A technician slides a 17 kg battery into a driverless vehicle through a side door. The part wanted here guides it in and keeps it from shifting sideways. The vehicle brakes at about 2 m/s².

Datum: centre of the seated battery, on the chassis floor; x across the battery, y inward, mm.
- Battery: 204 wide, 410 long, flat underneath, with two M6 fixing screws at x ±65, y −220 that go on into nuts in the floor.
- Bay walls at x −124 and 121; a plate closes the bay at y 212; the door is at y −338.
- The floor is steel and can be welded to.
- Nothing may stand in the battery's way from the door inward.
- Dry indoor use, 40 a year.

Braking pushes the battery sideways with only 17 × 2 = 34 N, so guidance sets the shape, not strength. A plain channel does it: 1.52 mm DC01, laser-cut, with two folds, welded to the floor.

It is 210 mm wide outside and 207 mm inside. The battery has 1.5 mm of play on each side, enough to slide without jamming. The sides are 30 mm high. Both ends are open, so no folded lip stands in the way. Nor does the sheet's own front edge: the channel starts at y −336, right behind the door, so that the battery is set down on the sheet and not on bare floor. A start at y −300 would leave a 1.5 mm step 38 mm inside the door, where a battery slid along the floor catches.

The channel runs from y −336 to y 208. The battery's front end is at y −205, so the first 131 mm work as a landing just inside the door, where its edge can be set down and aligned before pushing. Two 6.6 mm holes let the M6 screws through to the floor's nuts, and the screws hold the battery lengthwise.

CAD program (CadQuery, mm):

```python
"""Battery tray."""

import cadquery as cq

T_SKIN = 1.52
CLEAR = {3: 3.4, 4: 4.5, 5: 5.5, 6: 6.6, 8: 9, 10: 11}  # clearance holes; a hole at the screw's own size is tapped
SIDES = (-1, 1)  # toward -x and +x
BATTERY = (204, 410, 190)
BATTERY_SCREWS = (65, -220)
BATTERY_TRAY_Y = (-336, 208)  # from right behind the door, so that the battery meets no step on the floor


def trough(width, height, r, z=0):
    """A block as long as the tray, standing on z, with its two long bottom edges rounded."""
    y0, y1 = BATTERY_TRAY_Y
    return (
        cq.Workplane("XY", origin=(0, y0, z))
        .box(width, y1 - y0, height, centered=(True, False, False))
        .edges("|Y and <Z")
        .fillet(r)
    )


half = BATTERY[0] / 2 + 3
screw_holes = (
    cq.Workplane("XY")
    .pushPoints([(side * BATTERY_SCREWS[0], BATTERY_SCREWS[1]) for side in SIDES])
    .circle(CLEAR[6] / 2)
    .extrude(T_SKIN * 2)
)
tray = (
    trough(2 * half, 30, 2 * T_SKIN)
    .cut(trough(2 * (half - T_SKIN), 30, T_SKIN, z=T_SKIN))
    .cut(screw_holes)
)

result = tray
```
